- Grips 1.75 mm filament and drives it down a tube; some filament is fibre-filled and abrasive.
- Datum: z = 0 where the hub of a moulded gear ends; the gear needs a knurl from z = −2.9 to 0.
- Filament: crosses at z = 3.8, its axis 4.46 mm from the shaft's. A 10 × 4 mm roller presses it on with up to 65 N; the feed is 75 N.
- Resolution: 9,600 microsteps per turn must give at least 350 per millimetre.
- Bearings: 5 × 9 × 3 mm, inner rings 6.3 mm outside. The rear one, z = −6.3 to −3.3, stays on the shaft. The front one, z = 10.8 to 13.8, comes off by hand with a lid.
- Life: 2,000 hours. Quantity: 50,000 a year.

Abrasive filament calls for hard teeth, so the shaft is 420 stainless steel, hardened after the teeth are formed.

The filament runs on a diameter of 7.2 mm, which gives 9,600 / 22.62 = 424 microsteps per millimetre. A hollow groove of 1.4 mm radius centres it. Thirty-five teeth of 60° stand in the groove, 7.4 mm over the crests, and bite about 0.1 mm. They are rolled in, and plain 8 mm shoulders are left on both sides.

Pinch and feed add up to 99 N. With 17.1 mm between bearings, that makes about 15 MPa at the 6.6 mm tooth roots.

The rear journal is 5.005 mm, tight in its bearing. The front one is 4.985 mm and slides, so the lid lifts off. The 5.9 mm shoulders touch only the inner rings. The front shoulder stops 0.3 mm short of its bearing, so the two are not braced against each other.

The model, in FreeCAD:

```python
"""Hob shaft, built on the brief's datum. The levels among the constants count from z = -12.2, so HOB_BACK is the datum."""

from math import cos, degrees, radians, sin, tan
import FreeCAD as App
import Part
from FreeCAD import Vector

EDGE = 0.3  # broken edges
FIT = 0.2  # how far the shaft's ends stop short of the bearings' far faces
BACK = 2.5
SPLIT = BACK + 13.5  # plane of the filament
LID_BACK = 26
DISH_BACK = 9.3
BEARING = (5, 6.3, 9, 3)  # bore, inner ring, outside, width
REAR_BEARING = 5.9
FRONT_BEARING = LID_BACK - BEARING[3]
HOB_D, HOB_BACK, HOB_FRONT = 8, 12.2, 19
GROOVE_D, GROOVE_R, BITE = 7.2, 1.4, 0.1  # diameter that the filament runs on, hollow of the crests, how far they sink into it
HOB_TEETH, TOOTH_H, TOOTH_ANGLE, TOOTH_LAND = 35, 0.4, 60, 0.05
CREST_D = GROOVE_D + 2 * BITE
JOURNAL_PRESS = 0.005  # k5, in the rear bearing
JOURNAL_PLAY = 0.015  # f6, in the front bearing, which slides on and off with the lid
KNURL_D, SHOULDER_D, END_PLAY = 6.3, 5.9, 0.3


def polar(centre, radius, angle):
    return (centre[0] + radius * cos(radians(angle)), centre[1] + radius * sin(radians(angle)))


def hob_steps():
    """Diameter, back and front of each step of the hob shaft."""
    rear, front = REAR_BEARING + BEARING[3], FRONT_BEARING - END_PLAY
    ends = [z - HOB_BACK for z in (REAR_BEARING + FIT, rear, DISH_BACK, HOB_BACK, HOB_FRONT, front, LID_BACK - FIT)]
    return list(zip((BEARING[0] + JOURNAL_PRESS, SHOULDER_D, KNURL_D, HOB_D, SHOULDER_D, BEARING[0] - JOURNAL_PLAY), ends, ends[1:]))


centre, lean = CREST_D / 2 + GROOVE_R, radians(TOOTH_ANGLE / 2 + 180 / HOB_TEETH)
corner = polar((centre, 0), -CREST_D / 2, degrees(TOOTH_LAND / CREST_D) - 180 / HOB_TEETH)  # of a crest
flank = [(r, corner[1] + (corner[0] - r) * tan(lean)) for r in (GROOVE_R - TOOTH_H, GROOVE_R + TOOTH_H)]

# between two teeth; it follows the groove's curve
outline = [Vector(r, -y, 0) for r, y in flank] + [Vector(r, y, 0) for r, y in flank[::-1]]
gash = Part.Face(Part.makePolygon(outline + outline[:1])).revolve(Vector(0, 0, 0), Vector(0, 1, 0), 360)

steps = hob_steps()
cylinders = [Part.makeCylinder(diameter / 2, front - back, Vector(0, 0, back)) for diameter, back, front in steps]
hob = cylinders[0].multiFuse(cylinders[1:]).removeSplitter()
tips = (steps[0][1], steps[-1][2])
hob = hob.makeChamfer(EDGE, [e for e in hob.Edges if any(abs(e.CenterOfMass.z - z) < 1e-4 for z in tips)])

# concave groove between plain shoulders; its teeth are rolled in, not cut
middle = Vector(0, 0, SPLIT - HOB_BACK)
groove = Part.makeTorus(centre, GROOVE_R, middle)
gash = gash.translated(middle + Vector(centre, 0, 0))
gashes = [gash.rotated(middle, Vector(0, 0, 1), i * 360 / HOB_TEETH) for i in range(HOB_TEETH)]
hob = hob.cut(groove)

result = hob.cut(gashes).removeSplitter()
Part.show(result)
```
